Inside a joystick head, a hydraulic cylinder must shift 1 mm fore and aft when a bell crank swings. This part carries the cylinder on a ball guide and links it to the crank.

Datum: joystick axis at the base plate's top; x right, y rearward, z up.

1. Guide block: top at z = 4.8, centre (-15, 19), 12 mm wide and 19 mm long along y. Two M2 holes, 1.5 mm deep, at x = -19 and -11.
2. Cylinder: axis along y at x = -31, z = 15. Its 21.96 mm seat runs from y = 7.4 to 11.2, with a 23.5 mm shoulder behind. A groove at y = 9.3 takes the dog of an M2.5 set screw.
3. Crank tip: 4 mm round, centre (-5, 26), from z = 0.3 to 3.2.
4. Oil pushes the cylinder rearward with up to 43 N.
5. A fixed bracket ends at y = 6.
6. 200 a year.

Three neighbours at three heights have to be joined by one stiff piece, so I mill it from 6061 and anodise it.

A 27 mm ring, 3.8 mm thick, holds the cylinder in a 22 mm bore. Its outer lower quarter is square, and an M2.5 hole from that side brings the dog into the groove, where it takes the oil's 43 N. The front face at y = 7.4 keeps 0.4 mm from the bracket at full travel.

The pad on the guide is 2.6 mm thick, with two countersunk M2 holes. Behind it a fork drops to z = 0.3 to meet the crank. The slot is 4.04 mm wide, so there is little lost motion, and open at the end, so the tip can swing through its arc.

The weakest place is the neck between pad and fork, 3.3 x 2.6 mm. With 43 N at the crank tip, bending in both directions and the push add up to about 105 MPa, well under what 6061-T6 bears.

CAD program (CadQuery, mm):

```python
"""X slider. Carries the left cylinder; its fork takes the bell crank. Inside the head."""

from math import sqrt
import cadquery as cq

SLIP = 0.04  # play of the crank's tip, added to the slot's width
CLEAR = {2: 2.4, 2.5: 2.9, 3: 3.4}
SUNK_D = {2: 4.5, 2.5: 5.6}
BARREL_X, BARREL_Z = 31, 15
CARRIER_D, CARRIER_Y, CARRIER_T = 27, 7.4, 3.8
GUIDE_X = 15
GUIDE_Y = 19
RAIL_SINK = 1.2
PAD_T = 2.6
CROSS_Z, CROSS_T = 0.3, 2.9
CRANK_X = 3
CRANK_Y = 26
CRANK_R = 8
CRANK_TIP = 4
BLOCK_W = 12
GUIDE_H = 6
BLOCK_HOLES = (-4, 4)
PAD_Z = GUIDE_H - RAIL_SINK
NOSE_Z = CROSS_Z + CROSS_T + GUIDE_H
MASTER_SEAT_D = 22


def block(x, y, z):
    """A box between the pairs x, y and z."""
    size = [abs(b - a) for a, b in (x, y, z)]
    return cq.Workplane("XY").box(*size, centered=False).translate((min(x), min(y), min(z)))


def half(width):
    return -width / 2, width / 2


def carrier():
    """The ring round the cylinder, with its foot toward the guide."""
    r = CARRIER_D / 2
    foot_top = NOSE_Z + PAD_T
    # where the foot's underside and top meet the ring
    under_x = -BARREL_X + sqrt(r**2 - (BARREL_Z - PAD_Z) ** 2)
    top_x = -BARREL_X + sqrt(r**2 - (BARREL_Z - foot_top) ** 2)
    return (
        cq.Workplane("XZ", origin=(0, CARRIER_Y, 0))
        .moveTo(-BARREL_X - r, BARREL_Z)
        .lineTo(-BARREL_X - r, BARREL_Z - r)
        .lineTo(-BARREL_X, BARREL_Z - r)
        .tangentArcPoint((under_x, PAD_Z), relative=False)
        .lineTo(-14, PAD_Z)
        .lineTo(-14, foot_top)
        .lineTo(top_x, foot_top)
        .threePointArc((-BARREL_X, BARREL_Z + r), (-BARREL_X - r, BARREL_Z))
        .close()
        .moveTo(-BARREL_X, BARREL_Z)
        .circle(MASTER_SEAT_D / 2)
        .extrude(-CARRIER_T)
        .edges(cq.selectors.NearestToPointSelector((top_x, CARRIER_Y + CARRIER_T / 2, foot_top)))
        .fillet(1.6)
    )


PAD_X = (GUIDE_X - BLOCK_W / 2, GUIDE_X + BLOCK_W / 2 + 0.8)
CARRIER_REAR = CARRIER_Y + CARRIER_T

# For the dog screw that holds the master cylinder.
TAP_DEPTH = (CARRIER_D - MASTER_SEAT_D) / 2 + 0.2
carrier_tap = (
    cq.Workplane("YZ", origin=(-BARREL_X - CARRIER_D / 2 - 1, CARRIER_Y + CARRIER_T / 2, BARREL_Z))
    .circle(2.5 / 2)
    .extrude(TAP_DEPTH + 1)
)

FORK_W, FORK_WALL = CRANK_TIP + SLIP, 2
CRANK_OUT = CRANK_X - CRANK_R

fork_y = [CRANK_Y + y for y in half(CRANK_TIP + 2 * FORK_WALL)]
fork_slot = (
    cq.Workplane("XY")
    .center(CRANK_OUT + 1.7, CRANK_Y)
    .slot2D(4 + FORK_W, FORK_W)
    .extrude(PAD_Z + PAD_T + 1)
)

slider = (
    carrier()
    .union(block((-PAD_X[1], -PAD_X[0]), (CARRIER_REAR, GUIDE_Y + 4), (PAD_Z, PAD_Z + PAD_T)))
    .union(block((-PAD_X[0] - 3, -PAD_X[0] + 0.3), fork_y, (PAD_Z, PAD_Z + PAD_T)))
    .union(block((-PAD_X[0] + 0.3, CRANK_OUT + 1.5), fork_y, (CROSS_Z, PAD_Z + PAD_T)))
    .cut(fork_slot)
    .cut(carrier_tap)
    .copyWorkplane(cq.Workplane("XY", origin=(-GUIDE_X, GUIDE_Y, PAD_Z + PAD_T)))
    .pushPoints([(x, 0) for x in BLOCK_HOLES])
    .cskHole(CLEAR[2], SUNK_D[2], 90)
)

result = slider
```
